A toy robot's head has a flat fin on each side with a yellow, see-through window in its front face. Design the window.

- Each fin has a tapering recess, 18.3 mm long, 9.6 mm high at the inner end and 5.5 mm at the outer end. It is symmetric about its long centre line and 0.7 mm deep.
- An opening behind the recess leaves a ledge about 1.5 mm wide all round. The head is ABS, painted silver; the ledge is masked and stays bare.
- The left and right recesses are mirror images.
- The window must stay in place for good and survive knocks from a child's hands. No edge may be sharp.
- Nothing limits how far it stands forward.
- Two go on each robot, 40,000 a year.

The window has to pass light and take knocks, so I use tinted polycarbonate; clear polystyrene would be cheaper but cracks more easily. It is injection moulded as a plain plate, 18.2 mm long and 9.4 to 5.4 mm high, which leaves a little under 0.1 mm round it in the recess. The ledge gives the cement its area, so the plate needs no pegs or clips.

At 1.2 mm thick it stands 0.5 mm proud of the fin. The front edge therefore has a 0.3 mm chamfer. The outline is symmetric about its long axis, so the same piece, turned half round, fits the other fin. One mould shape covers both sides.

CAD program (CadQuery, mm):

```python
"""Fin window."""

import cadquery as cq

DRAFT = 0.7

FIN_WINDOW = [(14.8, -4.7), (33, -2.7), (33, 2.7), (14.8, 4.7)]

# A drafted extrusion whose far edges are chamfered
result = (
    cq.Workplane("XZ")
    .polyline(FIN_WINDOW)
    .close()
    .extrude(1.2, taper=DRAFT)
    .faces("<Y")
    .edges()
    .chamfer(0.3)
)
```
